Between a satellite's tank and its card cage, one piece must hold four antenna tapes and carry the cage. Datum: centre of the tank lid's top face, z up.

- Height 12 mm between lid and cage; stay inside 100 x 100 mm.
- Lid posts, 7.5 mm across and 7 high, at (±26, ±26), with M3 threads. The cage has matching seats for 6 mm pilots. Post spacing may be off by 0.4 mm across the diagonal; the parts must still share one axis.
- At 40 g each post sees up to 350 N.
- Tapes are 10 wide and 0.3 thick, centred at z = 6.5. Each has a flat root 11 long, then a 31° arc: radius 46.5 from 6° and 186°, radius 43 from 96° and 276°. Root holes for an M2 screw and a 1.8 mm peg lie 4 and 8.5 mm back. A 1 mm clamp covers each root, and its screw runs in an M2 insert, 3 mm across and 6 long. Roots must be insulated from each other.
- A ribbon cable 7.3 x 1 mm passes underneath at +y.
- A foil ring, radius 28 to 31, needs support.
- One a year.

Four insulated tape roots and a load-bearing spacer in one piece suit sintered PA12, built with its axis upright.

The load goes through four sleeves, 11 mm across. Above the 7 mm deep seats, 5 mm of solid plastic lies under the screws. Beside the widest seat, 8.7 mm across, about 36 mm² of the sleeve is left, where 350 N gives about 10 MPa. A drum wall, 2 mm thick at 42.7 mm radius, ties the sleeves together.

Three seats are slots pointing to the axis, 0.8 mm longer than wide. A spacing error slides along them while the centre stays put. The fourth seat is clear all round.

Each tape has a pad shaped like its root: flat, then round to the point where the tape leaves straight. A printed peg stops it turning about its screw, and a recess behind the screw leaves room for the feed's solder lug. The pads begin 1.4 mm up, and below them a notch 9 mm wide in the drum wall lets the cable pass. Ledges beside the sleeves carry the foil ring at 5.8 mm.

CAD program (build123d, mm):

```python
"""Antenna holder."""

import math
from build123d import *

SIDE = 100
HALF = SIDE / 2
PLAY = 0.2  # between sintered pieces
STUD_AT, STUD_D, STUD_H = 26, 7.5, 7  # the four posts that carry the bus
STUDS = [(a * STUD_AT, b * STUD_AT) for a in (1, -1) for b in (1, -1)]
WAIST = 12
DRUM_R, DRUM_WALL, SLEEVE_D, SLEEVE_PILOT = 42.7, 2, 11, 6
DRIFT, M3_CLEAR = 0.4, 3.6  # how far two sintered pieces may differ across the posts' diagonal, and the bus screws' holes (ISO 273 coarse)
TAPE_T = 0.3
TAPE_H = 6.5
ROOT_L = 11
ROOT_SCREW = 4
ROOT_PEG = 8.5
WRAP = 31
UHF_R = 46.5
UHF_AT = 6
VHF_R = 43
VHF_AT = UHF_AT + 90
TAPES = [(UHF_R, UHF_AT), (VHF_R, VHF_AT), (UHF_R, UHF_AT + 180), (VHF_R, VHF_AT + 180)]
CLAMP_T = 1
PEG_D = 1.8
PAD_D = 6
LUG_D = 4.5
SCREEN_H = 5.8
LEDGE_D = 15
RIBBON_W, RIBBON_GAP = 9, 1.4
BELOW = (Align.CENTER, Align.CENTER, Align.MAX)
ABOVE = (Align.CENTER, Align.CENTER, Align.MIN)


def span(x0, x1, y0, y1, mode=Mode.ADD):
    """A rectangle between two corners of the open sketch."""
    with Locations(((x0 + x1) / 2, (y0 + y1) / 2)):
        Rectangle(abs(x1 - x0), abs(y1 - y0), mode=mode)


def post_seats(width):
    """Three slots point to the axis, and so centre one sintered piece on another however each has shrunk; the fourth seat is clear all round."""
    with BuildSketch() as sketch:
        with PolarLocations(math.hypot(STUD_AT, STUD_AT), 3, start_angle=45, angular_range=270):
            SlotCenterToCenter(2 * DRIFT, width)
        with Locations((STUD_AT, -STUD_AT)):
            Circle(width / 2 + DRIFT)
    return sketch.sketch


with BuildPart() as holder:
    with BuildSketch():
        Circle(DRUM_R)
        Circle(DRUM_R - DRUM_WALL, mode=Mode.SUBTRACT)
        with Locations(*STUDS):
            Circle(SLEEVE_D / 2)
    extrude(amount=WAIST)
    with BuildSketch():  # ledges under the screen ring
        with Locations(*STUDS):
            Circle(LEDGE_D / 2)
        Circle(DRUM_R - 1, mode=Mode.INTERSECT)
    extrude(amount=SCREEN_H)
    for radius, angle in TAPES:  # a pad under each root: flat, then round as far as the tape's tangent
        with BuildSketch(Plane(Pos(0, 0, RIBBON_GAP) * Rot(0, 0, angle))):
            with BuildLine():
                arc = CenterArc((0, 0), radius, 0, WRAP)
                Polyline(arc @ 1, PolarLine((0, 0), DRUM_R - 1, WRAP + 6, mode=Mode.PRIVATE) @ 1)
                inner = CenterArc((0, 0), DRUM_R - 1, 0, WRAP + 6)
                Polyline(inner @ 0, (radius - PAD_D, 0), (radius - PAD_D, -ROOT_L), (radius, -ROOT_L), arc @ 0)
            make_face()
        extrude(amount=WAIST - RIBBON_GAP)
        with BuildSketch(Plane(Pos(0, 0, TAPE_H) * Rot(0, 0, angle) * Plane.YZ.offset(radius).location)):
            with Locations((-ROOT_PEG, 0)):
                Circle(PEG_D / 2)
        extrude(amount=TAPE_T + CLAMP_T)
        with Locations(Pos(0, 0, TAPE_H) * Rot(0, 0, angle) * Pos(radius, -ROOT_SCREW) * Rot(0, 90, 0)):
            Hole(1.5, 2 * PAD_D)
            with Locations((0, 0, -PAD_D)):  # the feed's lug lies on the back of the insert
                Cylinder(LUG_D / 2 + 0.5, PAD_D, align=BELOW, mode=Mode.SUBTRACT)
    with Locations(*[(x, y, WAIST) for x, y in STUDS]):
        Cylinder(SLEEVE_PILOT / 2, 1, align=ABOVE)
    extrude(post_seats(STUD_D + 2 * PLAY), amount=STUD_H, mode=Mode.SUBTRACT)  # seats of the lid's posts
    with Locations(*STUDS):
        Hole(M3_CLEAR / 2)
    with BuildSketch():  # the ribbon leaves under the tapes
        span(-RIBBON_W / 2, RIBBON_W / 2, DRUM_R - PAD_D, HALF)
    extrude(amount=RIBBON_GAP, mode=Mode.SUBTRACT)

result = holder.part
```
